- Seals a small screwed cover on a motor against coolant spray, to IP67.
- Opening to seal: 14 x 15 mm with R3 corners, in a flat aluminium face; its centre is the datum.
- The cover's rim lands on the metal and leaves a gap of 1.2 mm for the seal.
- Four M2.5 screws on a 21.5 mm square hold the cover. Their holes aren't sealed, so they must stay outside.
- Oil, coolant, up to about 95 °C at times.
- The cover is opened only for repair; 10,000 a year.

The gap is fixed at 1.2 mm, so the choice is how thick the rubber starts. Sheet of 1.5 mm is squeezed by 0.3 mm, a fifth, which seals on a cast face without bowing a small cover between its screws.

NBR stands oil and coolant and costs little. A flat ring cut from sheet needs only a steel-rule die; a moulded profile would want its own tool for no gain, because the faces are flat and the gap is held by metal.

The ring is 3.1 mm wide, which makes it 20.2 x 21.2 mm outside. Its inner edge follows the opening. The outer corners are R6.1, concentric with the inner R3, so the width stays even all round, and they pull the ring in from the screws: about 1.8 mm is left to each one. Water that creeps down a screw therefore stays outside the seal.

The part in CadQuery (millimetres):

```python
"""Lid gasket."""

import cadquery as cq

LID_WINDOW_W = 14
LID_WINDOW_L = 15
LID_WINDOW_CORNER = 3
GASKET_T = 1.5
LID_GASKET_W = 3.1

window = (
    cq.Workplane("XY")
    .rect(LID_WINDOW_W, LID_WINDOW_L)
    .extrude(GASKET_T)
    .edges("|Z")
    .fillet(LID_WINDOW_CORNER)
)

gasket = (
    cq.Workplane("XY")
    .rect(LID_WINDOW_W + 2 * LID_GASKET_W, LID_WINDOW_L + 2 * LID_GASKET_W)
    .extrude(GASKET_T)
    .edges("|Z")
    .fillet(LID_WINDOW_CORNER + LID_GASKET_W)
    .cut(window)
)

result = gasket
```
